- On/off key low at the back of an egg-shaped toy. It passes a finger's push to a small switch inside.
- Datum: egg's axis, z up from the table, y to the back, mm.
- Skin: revolved Bezier, radius/height (47.5, 39.6), (47.3, 17.2), (30, 5.8), (21, 3.6), (0, 3.6). Wall 2.3 thick.
- Opening: round-ended slot 5.9 wide and 3.9 high, along y, centred at x 12.5, z 31.55.
- Switch: button 2.6 x 1.1, centred on the same line, its face at y 39.3. It moves 0.3 forward at 1.6 N and springs back.
- The switch's board has its top at z 30.7 and ends at y 38.6.
- The switch has no strong stop of its own, so a hard push must not reach it. A child must not be able to pull the key out.
- Dry rooms; 100,000 a year.

The switch allows only 0.3 mm, and that settles how far the key may stand out. Its cap follows the egg and stands 0.3 mm proud. When the switch is fully pressed, the cap is level with the skin, and a fingertip wider than the cap lands on the shell instead of the switch. A pen tip could still overload it.

The cap is 5.6 x 3.6 mm where it leaves the flange, with 0.15 mm of gap all round. Its oblong shape lets it turn by no more than 9° either way, which shifts the edge of the curved top by less than 0.15 mm. But the slot also takes the key half a turn wrong. The sloping flange then meets the wall early, the stem stands over 2 mm too far forward, and the switch's board cannot go home. So the flange has a notch in its upper edge, 1 mm wide and 0.5 mm deep, which shows the fitter which way is up.

Inside, a flange 7 mm across and 1 mm thick is too large for the slot and keeps the key in. It sits 0.3 mm behind the wall at rest, so tolerances cannot hold the switch down. A round stem, 2.2 mm at its tip, reaches the button.

I mould it in ABS. The parting follows the curved flange, and the gate is there too, out of sight. Over about 3 mm, straight sides on the cap would drag in the mould. They have 0.5° of draft, narrowing toward the outside, which takes 0.03 mm off each side at the top and leaves 0.18 mm of gap there.

The model, in build123d:

```python
"""Power key. At the back"""

from functools import cache
from math import radians, tan
from build123d import *

R = 47.5
WALL = 2.3
DRAFT = 0.7
BAND_Z0 = 39.6
BAND_Z1 = 42
CROWN_Z, BELLY_Z = 117.8, 3.6
DOME = [(R, BAND_Z1), (47.2, 66), (44.5, 85), (40.7, 115.6), (16, CROWN_Z), (0, CROWN_Z)]
BOWL = [(R, BAND_Z0), (47.3, 17.2), (30, 5.8), (21, BELLY_Z), (0, BELLY_Z)]
KEY_PLAY = 0.3
BOARD_T = 1.2
PORT_Z = 29.5
POWER_X = 12.5
POWER_CAP = (5.6, 3.6)
POWER_CAP_Y = 42  # the cap has its full size here, at the flange
POWER_CAP_DRAFT = 0.5
POWER_Y = 39.3
POWER_SWITCH = (4.7, 3.5, 1.7)
POWER_Z = PORT_Z + BOARD_T + POWER_SWITCH[2] / 2


@cache
def meridian(depth=0, upper=True):
    """The dome's or the bowl's meridian, so deep under the skin."""
    curve, side = Edge.make_bezier(*(DOME if upper else BOWL)), 1 if upper else -1
    points = [curve @ (k / 24) + Vector(-(curve % (k / 24)).Y, (curve % (k / 24)).X) * side * depth for k in range(25)]
    return Edge.make_spline(points, [curve % 0, curve % 1])


@cache
def egg(depth=0, upper=True):
    """All of the dome or the bowl that lies deeper than this. It runs on past the waist."""
    line = meridian(depth, upper)
    level = BAND_Z1 - 1 - depth if upper else BAND_Z0 + 1 + depth
    with BuildPart() as body:
        with BuildSketch(Plane.XZ):
            with BuildLine():
                add(line)
                Polyline(line @ 1, (0, level), ((line @ 0).X, level), line @ 0)
            make_face()
        revolve(axis=Axis.Z)
    return body.part


def layer(outer, inner, within, upper=True):
    """What lies between two depths under the skin, within a body."""
    return (within & egg(outer, upper)) - egg(inner, upper)


def boss(d, tip, root, at=Plane.XY):
    """A drafted boss or core pin along z: d across at its tip, wider at its root."""
    way = 1 if root > tip else -1
    return Solid.make_cone(d / 2, d / 2 + abs(root - tip) * tan(radians(DRAFT)), abs(root - tip), Plane(at.origin + at.z_dir * tip, at.x_dir, at.z_dir * way))


def facing(x, z, way):
    """A plane on y = 0 whose z runs to the front (-1) or to the back (1)."""
    return Plane((x, 0, z), (1, 0, 0), (0, way, 0))


axis = facing(POWER_X, POWER_Z, 1)
with BuildPart() as cap:
    for y in (R - 11, R + 1):  # narrows toward the outside, for draft
        with BuildSketch(axis.offset(y)):
            SlotOverall(*[size - 2 * (y - POWER_CAP_Y) * tan(radians(POWER_CAP_DRAFT)) for size in POWER_CAP])
    loft()
with BuildPart() as key:
    add(layer(-0.3, WALL + KEY_PLAY + 0.4, cap.part, False))
    add(layer(WALL + KEY_PLAY, WALL + KEY_PLAY + 1, Solid.make_cylinder(POWER_CAP[0] / 2 + 0.7, 12, axis.offset(R - 11)), False))
    add(boss(2.2, POWER_Y, POWER_Y + 3.1, axis))
    with Locations((POWER_X, POWER_Y, POWER_Z + POWER_CAP[0] / 2 + 0.7)):  # a notch in the flange's upper edge shows which way is up
        Box(1, 12, 1, mode=Mode.SUBTRACT)

result = key.part
```
